This frame closes the sloping nose of a welded steel tugger body and carries a hinged control lid, indoors, 300 a year. The slope is 9°, and an upright wall of the body stands behind the frame's upper edge. Measure from the middle of the line where the frame's top face would meet that wall, x across and y up the slope: the body's inside faces stand at x = ±201 and y = −273, with front corners of about 102 mm radius, and the frame is welded to them. The lid covers x ±186 from y = −25 to −260, with 80 mm front corners. Devices under it reach x ±172 as far as y = −180, and x ±85 on to y = −210, and must swing out freely. Two hinges need M4 screws at x = ±143 ±12.5, y = −10.5, and two M4 transport screws come through the lid at (±91, −251). A 6 mm lug for the lid's stay is to be welded on with its outer face at x = −172, centred on y = −111; beside it, from y = −102 to −120, the devices keep within x = −157.

The frame carries only a lid and its fittings, so threads set the thickness. I laser-cut it from 4 mm S235, which gives M4 one diameter of thread without weld nuts, and tap it after welding so that heat can't spoil the holes.

The opening is 348 mm wide, x ±174, and runs from y = −32 to −238. That passes the devices with 2 mm to spare at each side and still leaves the lid a lap of 12 mm at the sides, 22 mm in front and 7 mm behind. Front corners of 45 mm radius keep the lap under the lid's rounder corners. The remaining rim is 27 mm wide at the sides and 20 mm at the front corners, its narrowest places. The upper edge stops at y = −0.65, since the tilted plate's lower corner would otherwise run 0.63 mm into the upright wall.

The stay's lug would hang 2 mm clear of the opening's edge, so an 18 mm long tongue stands in by that much and gives the weld something to meet. The devices pass the tongue there by 15 mm and the lug by 9 mm. Rim and opening get a 0.2 mm edge break, since hands reach through here.

The model, in CadQuery:

```python
"""Surround."""

import math
import cadquery as cq

HALF_W = 204
FRONT = -511
WALL = 3
NOSE_R = 104
INNER = HALF_W - WALL
EDGE_BREAK = 0.2  # brushed on the cut edges that a hand meets, where a sheet is too large to tumble
STEP_Y = -238
SLOPE = 9
HATCH_X, HATCH_BACK = 174, -32
HATCH_FRONT, HATCH_R = -238, 45
HINGE_X = 143
HINGE_Y = -23
HINGE_HOLES = 25
LEAF_SCREWS = {way: [(s * HINGE_X + x * HINGE_HOLES / 2, HINGE_Y + way * HINGE_HOLES / 2) for s in (-1, 1) for x in (-1, 1)] for way in (1, -1)}
LID_LOCKS = [(-91, -251), (91, -251)]
STAY_X = -172
LUG_W = 18
STAY_Y = (-80, -111)
TAPPED_T = 4  # sheet that takes M4 screws is one diameter thick


def rect(x0, x1, y0, y1):
    return cq.Workplane("XY").center((x0 + x1) / 2, (y0 + y1) / 2).rect(x1 - x0, y1 - y0).extrude(-TAPPED_T)


def round_nosed(half, back, front, r, back_r=0):
    plate = rect(-half, half, front, back).edges("|Z and <Y").fillet(r)
    return plate.edges("|Z and >Y").fillet(back_r) if back_r else plate


result = (
    round_nosed(INNER, -0.65, (FRONT + WALL - STEP_Y) / math.cos(math.radians(SLOPE)), NOSE_R - WALL + 1)
    .cut(round_nosed(HATCH_X, HATCH_BACK, HATCH_FRONT, HATCH_R, 5))
    .union(rect(-HATCH_X - 4, STAY_X, STAY_Y[1] - LUG_W / 2, STAY_Y[1] + LUG_W / 2))  # carries the stay's lug
    .faces("|Z").edges().chamfer(EDGE_BREAK)
    .faces(">Z").workplane(origin=(0, 0, 0))
    .pushPoints(LEAF_SCREWS[1] + LID_LOCKS).hole(4)
    .faces("|Z").edges(cq.selectors.RadiusNthSelector(0)).chamfer(EDGE_BREAK)
) if False else (
    round_nosed(INNER, -0.65, (FRONT + WALL - STEP_Y) / math.cos(math.radians(SLOPE)), NOSE_R - WALL + 1)
    .cut(round_nosed(HATCH_X, HATCH_BACK, HATCH_FRONT, HATCH_R, 5))
    .union(rect(-HATCH_X - 4, STAY_X, STAY_Y[1] - LUG_W / 2, STAY_Y[1] + LUG_W / 2))  # carries the stay's lug
    .faces("|Z").edges().chamfer(EDGE_BREAK)
    .faces(">Z").workplane(origin=(0, 0, 0))
    .pushPoints(LEAF_SCREWS[1] + LID_LOCKS).hole(4)
)
```
